Our octagonal parasol has a sewn cover, and this is its plain gore: six in each cover, 3,600 a year. The two gores beside the boom are a separate job.

Start from the apex of the cloth. Neighbouring ribs are 45 degrees apart in plan and slope down at 15.5 degrees. The gore spans from one rib's centreline to the next. Along each rib lies a 20 mm webbing tape, to which the seams are sewn. Screws with 10 mm washers clamp the tape 87 mm and 2,077 mm from the apex and must not catch the cloth. In the middle, screw bosses and a rope wheel fill a 46 mm radius, and a rain cap of 110 mm radius covers them.

The cloth is pulled at its corners only, and wind lifts each gore with about 190 N. Strong sun, rain, daily folding.

Lying on the slope, the two seams meet at less than 45 degrees: half the angle is asin(cos 15.5° x sin 22.5°) = 21.6°. Cut to that, the gore lies flat between its ribs without darts. It is cut from the roll in 300 g/m² acrylic cloth, which stands sun and folding.

One edge runs 12 mm past the rib's centreline and the other stops 2.5 mm short. Neighbours therefore overlap by 9.5 mm, 7.5 of it above the tape, and one seam joins both gores and the webbing. With unlike edges, one pattern serves all six.

The inner edge is an arc of 94 mm radius, clear of the bosses and of the inner washers, which reach 92 mm, and well under the cap. The hem is hollowed by 25 mm between the corners, so that the pull at the corners tightens it and it does not flap. The outer 20 mm is hem allowance. At the outer corners a hole near the edge that runs past the rib and a notch in the other, both of 5.5 mm radius, clear the screws and their washers.

The model, in CadQuery:

```python
"""Panel."""

from math import asin, cos, degrees, pi, radians, sin, tan
import cadquery as cq

BOOM = (65, 40, 90, 11)
RIB = (33, 20, 6)
SLOPE = 15.5
PIVOT_X = 116
PIVOT_Z = 2333
BOOM_LENGTH = 2160
RIB_R = 75
BOOM_R = 105
RIB_LENGTH = 1955
STUD_AT = 39
CLOTH = 0.5
CLOTH_HOLE = 94
SCALLOP = 25
SEAM = 12
TAPE = (20, 1.5)
HEM = 20


def along(point, angle, u, v=0):
    """The point that lies u along a member which rises at angle, and v above it."""
    c, s = cos(radians(angle)), sin(radians(angle))
    return point[0] + u * c - v * s, point[1] + u * s + v * c


PIVOT = (PIVOT_X, PIVOT_Z)
BOOM_TIP = along(PIVOT, SLOPE, BOOM_LENGTH)
TAN = tan(radians(SLOPE))
COS = cos(radians(SLOPE))
APEX = BOOM_TIP[1] + BOOM_R * TAN + BOOM[0] / 2 / COS
RIB_HINGE = (RIB_R, APEX - RIB_R * TAN - RIB[0] / 2 / COS)
SIDE_FALL = sin(radians(SLOPE)) * tan(pi / 8)  # of the cloth on each side of a rib
CLOTH_LIFT = TAPE[1] + SIDE_FALL * TAPE[0] / 2
CLOTH_APEX = APEX + CLOTH_LIFT / COS
PANEL_HALF = degrees(asin(COS * sin(pi / 8)))
STUD_RUN = (CLOTH_APEX - RIB_HINGE[1]) * sin(radians(SLOPE)) + RIB_R * COS + RIB_LENGTH + STUD_AT


def panel_outline():
    """A gore as stretched, with the apex of the cloth at the origin. One edge runs SEAM past the rib's centreline."""
    lap, butt = PANEL_HALF, -PANEL_HALF
    run, tip = STUD_RUN + 10, HEM / sin(radians(PANEL_HALF))
    corners = [along((0, 0), angle, u, v) for angle, u, v in ((butt, run, tip), (butt, run, 2.5), (butt, CLOTH_HOLE, 2.5),
                                                              (lap, CLOTH_HOLE, SEAM), (lap, run, SEAM), (lap, run, -tip))]
    return (
        cq.Workplane("XY")
        .moveTo(*corners[0])
        .lineTo(*corners[1])
        .lineTo(*corners[2])
        .radiusArc(corners[3], -CLOTH_HOLE)
        .lineTo(*corners[4])
        .lineTo(*corners[5])
        .sagittaArc(corners[0], -SCALLOP)  # the outer 20 are folded under twice and stitched; drawn unfolded
        .close()
    )


# clear of the studs, which clamp the rib tapes
stud_holes = (
    cq.Workplane("XY")
    .pushPoints([along((0, 0), angle, STUD_RUN) for angle in (PANEL_HALF, -PANEL_HALF)])
    .circle(5.5)
    .extrude(CLOTH)
)

panel = panel_outline().extrude(CLOTH).cut(stud_holes)

result = panel
```
